Wherever a bolt crosses one of the cockpit's tubes, something has to keep the tube from being squeezed flat. The tubes are round steel, 25.4 mm outside with a 1.6 mm wall. The bolts are M8, or M6 under the steering wheel; they pass square through the middle and clamp with up to 10 kN.

On each side a washer or a turned plug bears on the tube. Both have a hollow face of 25.4 mm diameter; the washer is 18 mm across. Under the steering wheel, a flat plate bears on one side instead. Both tube walls may be drilled in line, up to 14 mm. Some tubes must afterwards slide through clamps with a 25.8 mm bore, so nothing may stand proud. The part becomes a permanent piece of its tube and is painted with it.

A machine has 28 of these places, which makes 2800 a year.

The bolt's force should go from washer to washer without passing through the tube's wall. A short sleeve through both walls does that. It is 12.7 mm outside, which slips into 12.8 mm holes, with a 2 mm wall. The 8.7 mm bore clears an M8 bolt. Its ring of 67 mm² carries 10 kN at 149 MPa, within S235.

Square ends would touch the hollow washers only in places. Both ends are therefore milled to a 25.4 mm round, the tube's own, so the washer bears on the sleeve all round. The blank is sawn 26.4 mm long, which leaves metal for that cut.

The sleeve is welded into both walls and the seams are ground flush, so clamps still slide over the tube. Weldable mild steel tube suits this, and at 2800 a year one saw stop and one milling jig serve every position.

The part in build123d (millimetres):

```python
"""Crush sleeve."""

from functools import cache
from build123d import *

TUBE = 25.4
SLEEVE = 12.7
SLEEVE_WALL = 2
SLEEVE_LENGTH = TUBE + 1
X, Y, Z = Vector(1, 0, 0), Vector(0, 1, 0), Vector(0, 0, 1)
ORIGIN = Vector(0, 0, 0)
UP = (Align.CENTER, Align.CENTER, Align.MIN)


def frame(point, z=Z, x=None):
    """A plane at a point, with its x axis as near to x as z allows."""
    z = Vector(z).normalized()
    x = Vector(x) if x is not None else (X if abs(z.X) < 0.9 else Y)
    return Plane(Vector(point), x_dir=x - z * x.dot(z), z_dir=z)


def spot(plane, x=0.0, y=0.0, z=0.0):
    return plane.origin + plane.x_dir * x + plane.y_dir * y + plane.z_dir * z


def shifted(plane, x=0.0, y=0.0, z=0.0):
    return frame(spot(plane, x, y, z), plane.z_dir, plane.x_dir)


def rod(d, start, end, on=Plane.XY, points=((0, 0),), mode=Mode.ADD):
    """Round features along a plane's z."""
    with Locations(*[shifted(on, x, y, min(start, end)) for x, y in points]):
        Cylinder(d / 2, abs(end - start), align=UP, mode=mode)


def bore(d, start, end, on=Plane.XY, points=((0, 0),)):
    rod(d, start, end, on, points, Mode.SUBTRACT)


@cache
def make_crush_sleeve():
    """Passes through both walls of a tube that runs along x. Its ends have the tube's round, so saddle washer and plug bear on them all round;
    the seams are ground flush, so that clamps slide over them."""
    with BuildPart() as sleeve:
        rod(SLEEVE, -SLEEVE_LENGTH / 2, SLEEVE_LENGTH / 2)
        bore(SLEEVE - 2 * SLEEVE_WALL, -TUBE, TUBE)
        rod(TUBE, -SLEEVE, SLEEVE, frame(ORIGIN, X), mode=Mode.INTERSECT)
    return sleeve.part


result = make_crush_sleeve()
```
